Cables enter a robot's base through a round window in its rear panel. A separate plate over the window carries the cable glands, so that they can change without a new panel.

- Window: 76 mm across; its centre is the datum.
- Panel threads: four M3 on an 86 mm circle, the first at 60° from horizontal.
- The panel's lower edge is 48.5 mm below the centre.
- Two M25 glands, for the 14 mm power cable and the 10 mm signal cable. Their nuts are 34.6 mm across corners.
- One M12 gland for the earth lead, with a nut 17.3 mm across corners.
- All nuts must pass the window. The cables get tugged now and then.
- The panel's seat round the window is unpainted, and earths the plate.
- Indoors, 1,200 a year.

Three nuts have to share a 76 mm circle. With the M25 glands 19 mm either side of the centre, their nuts reach 36.3 mm out and stand 3.4 mm apart. The M12 gland goes below and between, at (9, −25), where its nut reaches 35.2 mm and still clears its neighbour by 0.9 mm.

The plate is a disc of 95 mm: it covers the screw circle and ends 1 mm above the panel's edge. Sheet steel DC01, 2 mm thick, is stiff enough for a tugged cable and thin enough for any gland's thread.

Laser cutting makes the outline and the holes of 25.2, 12.2 and 3.4 mm in one pass. No press tool is needed, and another set of glands is only another cutting file. There are no spare threads beside the earth gland: an M4 hole left open there would let a 3 mm wire through to the power connector behind it. Powder coat protects the steel, except on the back from 76 mm across to the rim. That ring is masked, so that bare steel meets the panel's seat and earths the plate.

The part in CadQuery (millimetres):

```python
"""Gland plate."""

import cadquery as cq

CLEAR = {2.5: 2.9, 3: 3.4, 4: 4.5, 5: 5.5, 6: 6.6}
SHEET = 2

GLANDS, SMALL_GLAND = [(19, 0), (-19, 0)], [(9, -25)]

# A laser-cut plate on z = 0
result = (
    cq.Workplane("XY")
    .circle(95 / 2)
    .extrude(SHEET)
    .faces(">Z")
    .workplane(origin=(0, 0, SHEET))
    .tag("top")
    .polarArray(86 / 2, 60, 360, 4)
    .hole(CLEAR[3])
    .workplaneFromTagged("top")
    .pushPoints(GLANDS)
    .hole(25.2)
    .workplaneFromTagged("top")
    .pushPoints(SMALL_GLAND)
    .hole(12.2)
)
```
